The flask of a cold trap has an inlet and an outlet, each an upright stub of borosilicate 3.3 tube, 13 mm outside and 9.4 mm bore. Each needs a neck that turns the flow from vertical to horizontal and takes a hose connector. One design should serve both, so 600 a year for 300 machines.

Take the end of the stub as datum. The connector's centre line lies 40 mm above it. The connector fits plain 13 mm tube, seals with an O-ring and has a 9.5 mm bore. Its nut and socket cover the last 16 mm of the tube, which must be straight, and the nut must be able to slide back a little.

A foam cover lifts off over the neck through a slot 20 mm wide that ends 51 mm from the stub's axis.

Inside is vacuum, and vapour of water and ethanol. Pulling off the connector takes about 12 N, an estimate. The flask works near -50 °C and is washed warm.

The neck becomes one piece with the flask, so it is made of the same borosilicate 3.3. Equal expansion lets the two be fused in the flame and then go from -50 °C to warm washing without straining the joint.

It is plain tube, 13 mm outside with a 1.8 mm wall, to match the stub and the connector. The 9.4 mm bore is practically that of the connector, so the neck does not throttle the vapour.

A single 90° bend of 20 mm radius turns the flow. Below it, 20 mm of straight tube makes up the 40 mm height and keeps the fused joint away from the bend. Beyond it, 21 mm runs straight: 16 mm for the connector and 5 mm for the nut to slide back. The end lies 41 mm from the upright axis, inside the cover's slot, with 3.5 mm free on each side of the tube.

Pulling off the connector bends the joint with 12 × 40 = 480 N mm. That gives 480 / 157 = 3 MPa, under half of the 7 MPa usually allowed for this glass.

CAD program (CadQuery, mm):

```python
"""Glass neck. The origin is where the upright and level centre lines meet; the end of the stub is at z = -40."""

import cadquery as cq

NECK_D = 13
NECK_WALL = 1.8
NECK_BEND = 20
NECK_RISE = 20
NECK_RUN = 21
bore = NECK_D - 2 * NECK_WALL

path = (
    cq.Workplane("XZ")
    .moveTo(0, -NECK_BEND - NECK_RISE)
    .lineTo(0, -NECK_BEND)
    .tangentArcPoint((NECK_BEND, 0), relative=False)
    .lineTo(NECK_BEND + NECK_RUN, 0)
)

body = (
    cq.Workplane("XY", origin=(0, 0, -NECK_BEND - NECK_RISE))
    .circle(NECK_D / 2)
    .circle(bore / 2)
    .sweep(path)
)

result = body
```
